Hook that locks a folding drone arm open. Coordinates from the lever's pivot pin, in mm:

- Pivot pin: 6 mm at (0, 0); the hook turns on it together with its hand lever.
- A second pin, 4 mm, at (41, 6) ties the hook to the lever.
- Keeper pin on the arm: 6 mm, hardened, at (27, 10) when locked, between lugs 7.6 mm apart.
- The lever's slot is 6.6 mm wide; its floor runs through (-8, -6.5), (13, -6.5) and (48, -0.5).
- As the arm swings open, the keeper arrives from above, moving toward -x and -y. It must push the hook aside by itself; springs return it.
- Opening stroke: 26° clockwise.
- Pull when locked: 33 N·m of motor torque on an 84 mm lever, about 400 N. It must never open the hook.
- The open arm rests on two M5 set screws in the frame, which are set until the hook has no play.
- Rain and grit, thousands of closings. 800 a year.

A pull of 400 N is little for steel; wear at the keeper decides. I cut the hook from 6 mm wear plate of 450 HB, which is hard as delivered and needs no heat treatment after the laser. The two holes are reamed, and zinc flake keeps rust off.

The throat is an arc of 31.8 mm radius about the pivot pin, 0.02 mm clear of the keeper. Any force there points through the pivot, so the arm's pull can't turn the hook. The arc runs from 10° to 30°, and the keeper sits at 20°, well inside it. The 0.02 mm is only as drawn: a laser strays by about 0.1 mm, and the arm's set screws take that up on each drone.

The back of the nose slopes at about 20°. The arriving keeper slides along it to the tip and pushes the hook aside.

The 4 mm hole is a press fit, so hook and lever move as one. The pivot hole has 0.05 mm of play. Around it the eye is 6 mm in radius, which leaves 3 mm of steel.

The part in CadQuery (millimetres):

```python
"""Latch hook. Its throat runs round the lever's pin, so that the arm's pull can't open it; the back of its nose is the ramp by which the keeper pushes it aside.
The origin here is the arm's hinge pin, so the lever's pivot pin, the brief's zero, stands at (63, -66); the axes point the same way."""

import math
import cadquery as cq

PIN_PRESS = 0.02  # a pressed dowel's hole is reamed so much under its size
LATCH = (63, -66)  # the lever's pin
KEEPER = (90, -56)  # the pin that its hook takes
HOOK_PIN = (104, -60)
LATCH_D = 6
HOOK_PIN_D = 4
HOOK_T = 6
HOOK_BACK, HOOK_EYE_R, HOOK_THROAT = [(110, -55), (110, -66), (76, -72)], 6, (10, 30)  # the throat in degrees about the lever's pin


def polar(radius, degrees, about=(0, 0)):
    return about[0] + radius * math.cos(math.radians(degrees)), about[1] + radius * math.sin(math.radians(degrees))


throat = math.dist(LATCH, KEEPER) + LATCH_D / 2 + 0.02
root, nose = (polar(throat, angle, LATCH) for angle in HOOK_THROAT)
below, above = (polar(HOOK_EYE_R, angle, LATCH) for angle in (-90, 90))
hook = (
    cq.Workplane("XY")
    .polyline([nose, polar(throat + 2, HOOK_THROAT[1] + 1.5, LATCH), *HOOK_BACK, below])
    .threePointArc(polar(HOOK_EYE_R, 180, LATCH), above)
    .lineTo(*root)
    .threePointArc(polar(throat, sum(HOOK_THROAT) / 2, LATCH), nose)
    .close()
    .extrude(HOOK_T / 2, both=True)
    .faces(">Z")
    .workplane(origin=(0, 0, 0))
    .pushPoints([LATCH])
    .hole(LATCH_D + 0.05)
    .pushPoints([HOOK_PIN])
    .hole(HOOK_PIN_D - PIN_PRESS)
)

result = hook
```
